Lid for a spray gun's polypropylene paint cup, opened by gloved hands many times a day. It must not drip with the cup leaning 31°.

The datum is the top of the cup's rim, heights counted downward.
- The rim is 100 mm across outside. The wall widens by 1° a side, to 100.3 mm at 9.5 mm.
- The cup's thread is one ridge, 1 mm high, pitch 4 mm, two turns between 9.5 and 1.5 mm, with 30° flanks and a 0.9 mm crest.
- Inside, the rim has a conical seat, 15° a side, 96.8 mm across at the top and 2 mm deep.
- A bead, 102.2 mm across, lies at 14.3 to 15.5 mm.

A vent plug is pushed into the middle of the lid. It tapers 4° a side, is 15.1 mm across where it should grip, and reaches 3.5 mm below that point. Air leaves it through a central pipe; splashed paint must not find a straight way into the pipe.

Thinner is used for cleaning. 20,000 a year.

Polypropylene bears the thinner and flexes enough to strip off a mould core, so the lid is injection-moulded with no unscrewing tool. That limits its thread to a 1 mm ridge: two turns at 4 mm pitch, with 0.33 mm of play and 0.67 mm of overlap a side. The skirt tapers 1° like the cup, so the play stays even.

The thread does not seal. A thin lip hangs from the ceiling and is drawn into the rim's 15° seat, which squeezes it inward and centres it. The ceiling stays 1 mm above the rim, so the lip meets first.

The skirt reaches 17 mm down, over the bead with 0.5 mm to spare. Twenty-four scallops, 1.2 mm deep, give grip and leave about 2 mm of wall.

In the middle, a well 15 mm across and 6.5 mm deep takes the plug on the same 4° taper, with 3 mm left beneath it. Its 1.2 mm air hole lies 5.9 mm off centre, clear of the plug's pipe.

The model, in CadQuery:

```python
"""Lid. z points up along the cup's axis, and the top of the cup's rim is at z = 180.5."""

import cadquery as cq
from math import cos, radians, tan

FIT = 0.05
LID_EDGE = 163.5
LID_TOP = 184
LID_R = 54.8
LID_IN_R = 51.5
LID_FLUTES = 24
SCALLOP_R = 13
SCALLOP = 1.2
WALL = 2.1
RIM = 180.5
DOME = 3
LID_PITCH, LID_TURNS, THREAD_START, RIDGE, LID_PLAY, CREST, FLANK = 4, 2, 171, 1, 0.33, 0.9, tan(radians(30))  # the deepest ridge that strips off the lid's core
LID_DRAFT, COLLAR_R = 1, LID_IN_R - RIDGE - LID_PLAY  # skirt, collar and both threads taper alike, so the play is even
TAPER = tan(radians(LID_DRAFT))
RIM_R = COLLAR_R - (RIM - THREAD_START) * TAPER
CEILING, SEAT_R, SEAT_SLOPE = RIM + 1, RIM_R - WALL + 0.5, tan(radians(15))  # the thread draws the lid's lip into a cone in the rim, which it spreads and centres
WELL_R, WELL_FLOOR, WELL_TOP, WELL_TAPER, VENT_D = 7.5, LID_TOP + DOME - 0.5, 193, tan(radians(4)), 1.2


def outline(corners):
    """A sketch from corners (u, v) or (u, v, radius)."""
    points = [c[:2] for c in corners]
    sketch = cq.Sketch().polygon([*points, points[0]])
    for u, v, radius in [c for c in corners if len(c) == 3]:
        sketch = sketch.vertices(cq.selectors.NearestToPointSelector((u, v, 0))).fillet(radius).reset()
    return sketch


def revolved(profile):
    """The solid that a profile sweeps about z."""
    foot = [(0, profile[0][1])] if profile[0][0] else []
    top = [(0, profile[-1][1])] if profile[-1][0] else []
    return cq.Workplane("XZ").placeSketch(outline([*foot, *profile, *top])).revolve(360, (0, 0, 0), (0, 1, 0))


def lid_thread(root, height, z):
    """A ridge that stands height out from a tapered wall; root is the wall's radius where it starts."""
    sunk, foot = -0.2 * height, CREST / 2 + 1.2 * RIDGE * FLANK
    section = [(root + sunk, -foot), (root + height + 0.03, -CREST / 2), (root + height, CREST / 2), (root + sunk, foot)]
    slant = LID_TURNS * LID_PITCH / cos(radians(LID_DRAFT))  # the helix is measured along the tapered wall
    helix = cq.Wire.makeHelix(LID_PITCH, slant, root, angle=-LID_DRAFT).Edges()[0]
    halves = 2 * LID_TURNS
    path = cq.Wire.assembleEdges([helix.trim(helix.paramAt(k / halves), helix.paramAt((k + 1) / halves)) for k in range(halves)])
    return cq.Workplane("XZ").polyline(section).close().sweep(path, isFrenet=True).translate((0, 0, z))


root, tip = SEAT_R + (CEILING - RIM) * SEAT_SLOPE, SEAT_R - 2.5 * SEAT_SLOPE
lid = revolved([(LID_R, LID_EDGE), (LID_R - 0.4, LID_TOP, 1.2), (tip - 2, LID_TOP), (WELL_R + 1.6, WELL_FLOOR, 1), (WELL_R + 1.4, WELL_TOP)])
lid = lid.cut(revolved([
    (LID_IN_R + (THREAD_START - LID_EDGE) * TAPER, LID_EDGE), (LID_IN_R - (CEILING - THREAD_START) * TAPER, CEILING, 0.4), (root, CEILING),  # skirt
    (tip, RIM - 2.5), (tip - 0.9, RIM - 2.5), (tip - 1, CEILING, 0.4),  # sealing lip
    (0, CEILING + DOME),
]))
lid = lid.cut(revolved([(WELL_R - (WELL_TOP - WELL_FLOOR) * WELL_TAPER, WELL_FLOOR, 0.4), (WELL_R, WELL_TOP)]))
lid = lid.cut(cq.Workplane("XY", origin=(0, 1.6 - WELL_R, 0)).cylinder(400, VENT_D / 2))

flute = cq.Workplane(cq.Plane((LID_R - SCALLOP + SCALLOP_R, 0, LID_EDGE), (1, 0, 0.02), (-0.02, 0, 1))).cylinder(50, SCALLOP_R)
for k in range(LID_FLUTES):
    lid = lid.cut(flute.rotate((0, 0, 0), (0, 0, 1), (k + 0.5) * 360 / LID_FLUTES))

result = lid.union(lid_thread(LID_IN_R, -RIDGE, THREAD_START - CREST - (RIDGE - LID_PLAY) * FLANK - FIT))
```
